- Keeps one wheel's spray off the electrics in a round robot base. Three per robot, 60 a year.
- Datum: x from the axle, y outward from the motor bracket's face, z up from the floor plate.
- Wheel: 152 diameter, axle at z 29, from y 7 to 45; it is removed outward. Its hub, 60 across, starts at y 5.
- Bracket: 100 wide, 67 high, M4 threads at x ±40, z 29. Motor screw heads fill a 50 circle round the axle, 3 high.
- A tray on the bracket's top stands out to y 1.5.
- Floor slot: 150 wide. Deck: z 134.
- Door: flat panels at 20° steps, 210.5 from the base's centre (y −144), the middle one square to y. Behind its corners stand two bars, 22 wide, their backs 200 from that centre; they leave outward with the door.
- Dirty water, no other load.

The box has to wrap a wheel closely, miss a tray edge and fit a many-sided door. Sixty a year is too few for a mould, so it is printed in PA12 powder, which needs no draft and stands water.

The hood is an arch of 80 mm inside radius with a 2 mm wall, 4 mm clear of the wheel. Its straight sides stand on the floor plate, outside the slot. The open side is trimmed to the door's facets, 0.5 mm short of them, with pockets that let the two bars out.

A 2 mm pad on the back bears on the bracket. It holds the rest of the back wall 0.5 mm clear of the tray's edge, and makes 4 mm of nylon under the two screws. The axle hole is 54 mm: it passes the motor's screw heads but is smaller than the hub, which turns 1 mm in front of it and shields the opening.

CAD program (OpenSCAD, mm):

```openscad
// Wheel box. Here y = 0 is the bracket's inner face, 8 mm behind the face that the brief measures from; the door closes the box's open side.

$fn = 360;
eps = 0.01;

CLEAR_M4 = 4.5;  // ISO 273 medium clearance hole

function polar(radius, angle) = [radius * cos(angle), radius * sin(angle)];

FLOOR_Z = 42;
FLOOR_T = 5;
DECK_Z = 181;
FLOOR_TOP = FLOOR_Z + FLOOR_T;
DRUM_H = DECK_Z - FLOOR_TOP;
FACETS = 18;
FACET = 360 / FACETS;
PANEL_R = 210.5;
UPRIGHT_R = 206;
UPRIGHT_W = 22;
UPRIGHT_BACK = 6;
DOOR_PLAY = 0.5;
WHEEL_D = 152;
AXLE_Z = WHEEL_D / 2;
SILL_HOLES = [for (side = [-1, 1]) polar(UPRIGHT_R, 90 + side * FACET / 2)];
GEARBOX_Y = 136;
BRACKET_W = 100;
BRACKET_T = 8;
BRACKET_H = 67;
BOX_R = 80;  // a box over each wheel keeps its spray from the electrics
BOX_WALL = 2;
BOX_BORE = 54;
BOX_HOLES = [[-40, 0], [40, 0]];

axle = AXLE_Z - FLOOR_TOP;

module slot(r, start) {
    length = PANEL_R - GEARBOX_Y;
    translate([0, start + length, 0])
        rotate([90, 0, 0])
            linear_extrude(length)
                hull()
                    for (z = [-axle, axle])
                        translate([0, z]) circle(r);
}

module drum_outline() {
    difference() {
        circle((PANEL_R - DOOR_PLAY) / cos(FACET / 2), $fn = FACETS);
        for (i = [0 : FACETS - 1])
            rotate(i * FACET)
                translate([UPRIGHT_R - UPRIGHT_BACK - DOOR_PLAY, -UPRIGHT_W / 2 - DOOR_PLAY])
                    square([UPRIGHT_W, UPRIGHT_W + 2 * DOOR_PLAY]);
        for (p = SILL_HOLES)  // the stiles' way out
            translate([p[0] - (UPRIGHT_W + 3) / 2, p[1] - UPRIGHT_BACK / 2 - DOOR_PLAY])
                square([UPRIGHT_W + 3, UPRIGHT_W]);
    }
}

module hole(d) {
    rotate([-90, 0, 0]) cylinder(h = 2 * BRACKET_T, d = d);
}

difference() {
    intersection() {
        union() {
            difference() {
                slot(BOX_R + BOX_WALL, BRACKET_T + BOX_WALL);
                slot(BOX_R, BRACKET_T + 2 * BOX_WALL);
            }
            // this pad bears on the bracket
            translate([-BRACKET_W / 2, BRACKET_T, 0])
                cube([BRACKET_W, BOX_WALL + eps, BRACKET_H - BOX_WALL]);
        }
        translate([0, -GEARBOX_Y, 0])
            linear_extrude(DRUM_H) drum_outline();
    }
    translate([0, 0, axle]) {
        hole(BOX_BORE);
        for (p = BOX_HOLES)
            translate([p[0], 0, p[1]]) hole(CLEAR_M4);
    }
}
```
